This gear takes a servomotor's torque to the input of a robot's roll axis. All distances are from the motor's mounting face. The shaft is Ø14 × 30 mm, with a 5 mm wide key from 5 to 27 mm. The driven gear has 46 teeth of module 1, its axis is 46 mm away, and its teeth lie between 47 and 55 mm. Two other wheels with the same teeth, Ø48 mm over their tips, turn about that same axis, between 13 and 38 mm. A dealer must be able to draw the motor out, gear and all, through its Ø50 mm seat. The gear turns at up to 2,800 rpm with a peak of 2.1 N m, in semi-fluid grease. 100 a year are required.

An axis distance of 46 mm with a 46-tooth partner leaves one answer: 46 teeth of module 1. The tips are then Ø48 and pass the Ø50 seat with 1 mm all round.

The teeth must sit 17 mm beyond the end of the shaft, so a long hub carries them. It starts 4 mm from the motor's face, grips 26 mm of shaft and is 43 mm long, with the 8 mm wide gear at its end. At Ø26 the hub passes the two other wheels with 9 mm to spare; teeth along the whole length would run into them. When the motor is drawn out, the gear slides through the teeth of both wheels, which must first be turned into line.

The tooth force is small, 2.1 / 0.023 = 91 N. Hardness is for wear at 2,800 rpm, so the gear is hobbed in 16MnCr5 and case-hardened, and its bore is ground afterwards.

The key carries the torque. An M4 set screw, 4.5 mm from the hub's free end, bears on the key and stops the gear from creeping along the shaft.

CAD program (FreeCAD, mm):

```python
"""Roll pinion. z = 0 is the hub's free end, 4 mm from the motor's mounting face; the teeth are at the top.
WHEELS_AT and PINIONS_FROM are counted from a plane 92 mm in front of that face, so they are negative."""

import math
import FreeCAD as App
import Part
from FreeCAD import Vector


def polar(r, angle):
    return Vector(r * math.cos(math.radians(angle)), r * math.sin(math.radians(angle)), 0)


MOTOR_SHAFT = 14
MODULE, TEETH, BACKLASH, GEAR_W, PINION_HUB = 1, 46, 0.06, 8, 26
WHEELS_AT = {"roll": -45, "bend": -62, "flange": -78.5}
PINIONS_FROM, PINION_SCREW_AT = -88, 4.5
KEY_SIDE, KEY_WAY = 5, 2.3


def spin(points):
    """A round piece along z, from the (radius, z) corners of its half section."""
    corners = [Vector(r, 0, z) for r, z in points]
    profile = Part.Face(Part.makePolygon(corners + corners[:1]))
    return profile.revolve(Vector(0, 0, 0), Vector(0, 0, 1), 360)


def gear_outline():
    """Involute teeth of 20 degrees, one of them on +x."""
    pitch = MODULE * TEETH / 2
    base, radii = pitch * math.cos(math.radians(20)), (pitch - 1.25 * MODULE, pitch, pitch + MODULE)

    def involute(r):
        return math.tan(math.acos(base / r)) - math.acos(base / r)

    halves = [math.degrees((math.pi * MODULE / 2 - BACKLASH) / (2 * pitch) + involute(pitch) - involute(r)) for r in radii]
    edges = []
    for k in range(TEETH):
        at, step = 360 * k / TEETH, 360 / TEETH
        rising, falling = ([polar(r, at + side * h) for r, h in zip(radii, halves)] for side in (-1, 1))
        edges += [
            Part.Arc(*rising).toShape(),
            Part.LineSegment(rising[-1], falling[-1]).toShape(),
            Part.Arc(*falling[::-1]).toShape(),
            Part.LineSegment(falling[0], polar(radii[0], at + step - halves[0])).toShape(),
        ]
    return Part.Face(Part.Wire(edges))


axis = "roll"
low = WHEELS_AT[axis] - PINIONS_FROM
length = low + GEAR_W
hub_r, bore_r = PINION_HUB / 2, MOTOR_SHAFT / 2

hub = spin([(0, 0), (hub_r - 0.5, 0), (hub_r, 0.5), (hub_r, low - 0.8), (hub_r + 0.8, low), (0, low)])
teeth = gear_outline().extrude(Vector(0, 0, GEAR_W))
teeth.translate(Vector(0, 0, low))

bore = spin([(0, 0), (bore_r + 0.3, 0), (bore_r, 0.3), (bore_r, length - 0.3), (bore_r + 0.3, length), (0, length)])
keyway = Part.makeBox(bore_r + KEY_WAY, KEY_SIDE, length, Vector(0, -KEY_SIDE / 2, 0))
# A thread is drawn plain, at its major diameter.
set_screw_hole = Part.makeCylinder(4 / 2, hub_r, Vector(1, 0, PINION_SCREW_AT), Vector(1, 0, 0))

result = hub.fuse(teeth).removeSplitter()
result = result.cut(bore).cut(keyway).cut(set_screw_hole).removeSplitter()
Part.show(result)
```
